Wanted: a part that keeps a motor pinion and a mast gear at their distance, in a small unmanned helicopter. 150 a year.

Datum: mast axis, and z = 0 at the lower face of the mast's bearing. That bearing is a 6002 (15 × 32 × 9), from z = 0 to 9. The motor's shaft stands 90.3 mm ahead and ends in a 608 (8 × 22 × 7), from z = 2.6 to 9.6. Both go in from below.

Side frames have their inner faces 60 mm apart. At z = 5.5 each has reamed 5.03 mm holes 14 mm ahead of and behind the mast, for M4 shoulder screws, and a 4.5 mm hole 99.3 mm ahead. Gears turn below z = 0; servos start at z = 12.

The pinion loads its bearing sideways with up to 330 N. Rotor lift pushes the mast bearing upward with up to 500 N. A collar on the mast keeps the mast bearing up. Nothing below holds the 608, and it must not drop, even at 45 K above shop temperature.

If two separate blocks held these bearings, the tooth force would pass through the thin side frames. I use one milled plate of 6061-T6, 60 × 127 × 11 mm, so the force closes inside it.

A 38 × 51 mm window between the seats saves weight and leaves two webs of 11 × 11 mm. Each takes half of 330 N in bending: 165 × 25.6 / 222 gives 19 MPa, even without help from the frames.

Above the mast bearing 2 mm of metal remains round a 27 mm hole. Lift of 500 N shears it at 500 / (π × 32 × 2) = 2.5 MPa.

The 608 is pressed in with 0.01 mm. At 45 K the aluminium seat outgrows the steel ring by 0.011 mm and lets go, so a circlip groove, 23 × 1.1 mm, lies below it. Both seats are bored in one set-up, which fixes the 90.3 mm. Four fitted screws locate the plate; the two at the far end are plain.

The model, in build123d:

```python
"""Pinion block. One plate from the mast's middle bearing to the bearing beyond the pinion: the tooth force closes in it, not across the side frames."""

import math
from build123d import *

PITCHES = {3: 0.5, 4: 0.7, 5: 0.8, 6: 1, 8: 1.25, 10: 1.5}
FIT_HOLE, FIT_DEEP = 5.03, 4.5  # reamed for the 5 mm shoulders of the fitted screws
LEAD_IN, PRESS, BOND = 0.5, 0.01, 0.03  # chamfer of a bore; interference of a bearing ring; room for retaining compound
FRAME_HALF = 30
BLOCK_SCREW_Y = 14
PINION_BLOCK_Z = 400
MAST_BEARING = (15, 32, 9)
PINION_BEARING = (8, 22, 7)
CIRCLIP_GROOVE = (23, 1.1)
CIRCLIP_EDGE = 1.5
MAIN_MODULE = 1.5
MAIN_TEETH = 108
PINION_TEETH = 12
PINION_BLOCK_T = 11
WARM_ROOM = 0.3  # the main gear grows so much toward its pinion at 45 K above the shop
MOTOR_Y = -MAIN_MODULE * (MAIN_TEETH + PINION_TEETH) / 2 - WARM_ROOM
COUNTER_SCREW_Y = 9
X = Vector(1, 0, 0)
Z = Vector(0, 0, 1)
ON_BASE = (Align.CENTER, Align.CENTER, Align.MIN)


def outline(corners, radius=0):
    """A polygon through (u, v) or (u, v, radius), with its corners rounded."""
    with BuildSketch(mode=Mode.PRIVATE) as sketch:
        points = [c[:2] for c in corners]
        clockwise = sum(a[0] * b[1] - b[0] * a[1] for a, b in zip(points, points[1:] + points[:1])) < 0
        Polygon(*(points[::-1] if clockwise else points), align=None)
        radii = [c[2] if len(c) > 2 else radius for c in corners]
        for r in sorted(set(radii) - {0}):
            fillet([v for v in sketch.vertices() if any(own == r and math.dist(p, (v.X, v.Y)) < 1e-4 for p, own in zip(points, radii))], r)
    return sketch.sketch


def both_sides(half):
    """The corners of an outline that is symmetric about u = 0."""
    return list(half) + [(-c[0], *c[1:]) for c in half[::-1] if c[0]]


def facing(at, along, x=None):
    """A place whose z points along a direction."""
    return Location(Plane(at, x_dir=x, z_dir=along))


def drill(at, along, d, depth, lead_in=0):
    """A flat-ended or through hole in the piece being built."""
    with Locations(facing(at, along)):
        Cylinder(d / 2, depth, align=ON_BASE, mode=Mode.SUBTRACT)
        if lead_in:
            Cone(d / 2 + lead_in, d / 2, lead_in, align=ON_BASE, mode=Mode.SUBTRACT)


def tap(at, along, d, depth):
    """A blind thread, with its core hole three pitches deeper."""
    core, deep = d - PITCHES[d], depth + 3 * PITCHES[d]
    drill(at, along, d, depth)
    drill(at, along, core, deep)
    with Locations(facing(Vector(at) + Vector(along).normalized() * deep, along)):
        Cone(core / 2, 0, 0.3 * core, align=ON_BASE, mode=Mode.SUBTRACT)


PINION_SCREWS = [(y, PINION_BLOCK_Z + PINION_BLOCK_T / 2) for y in (MOTOR_Y - COUNTER_SCREW_Y, -BLOCK_SCREW_Y, BLOCK_SCREW_Y)]


def end_taps(rows, z):
    """The threads for both side frames in a piece that spans them."""
    for side in (-1, 1):
        for y in rows:
            tap((side * FRAME_HALF, y, z), X * -side, 4, 9)


def fitted_taps(rows, z):
    """The same, behind the reamed seats of fitted screws."""
    for side in (-1, 1):
        for y in rows:
            at, along = Vector(side * FRAME_HALF, y, z), X * -side
            drill(at, along, FIT_HOLE, FIT_DEEP)
            with Locations(facing(at + along * FIT_DEEP, along)):
                Cone(FIT_HOLE / 2, 0, 0.3 * FIT_HOLE, align=ON_BASE, mode=Mode.SUBTRACT)
            tap(at, along, 4, FIT_DEEP + 9)


def seat_for(size, bonded=False):
    return round(size[1] + (BOND if bonded else -PRESS), 2)


def bearing_seat(at, along, size, through, depth, bonded=False):
    drill(at, along, seat_for(size, bonded), size[2], LEAD_IN)
    drill(at, along, through, depth)


PINION_SUNK = CIRCLIP_EDGE + CIRCLIP_GROOVE[1]  # the 608, from the mouth of its seat


def bored_pinion_block():
    """Upside down, with the mast at its origin and the motor at +y."""
    with BuildPart() as block:
        with BuildSketch():
            add(outline(both_sides([(FRAME_HALF, -22), (FRAME_HALF, 15 - MOTOR_Y)]), 2))
            add(outline(both_sides([(19, 22), (19, -17 - MOTOR_Y)]), 8), mode=Mode.SUBTRACT)
        extrude(amount=PINION_BLOCK_T)
        bearing_seat(Z * PINION_BLOCK_T, -Z, MAST_BEARING, 27, PINION_BLOCK_T)
        bearing_seat((0, -MOTOR_Y, PINION_BLOCK_T), -Z, (*PINION_BEARING[:2], PINION_SUNK + PINION_BEARING[2]), 19, PINION_BLOCK_T)
        rows = [-y for y, _ in PINION_SCREWS]
        fitted_taps(rows[1:], PINION_BLOCK_T / 2)
        end_taps(rows[:1], PINION_BLOCK_T / 2)
    return block.part


with BuildPart() as block:
    add(bored_pinion_block())
    drill((0, -MOTOR_Y, PINION_BLOCK_T - PINION_SUNK), Z, *CIRCLIP_GROOVE)

result = block.part
```
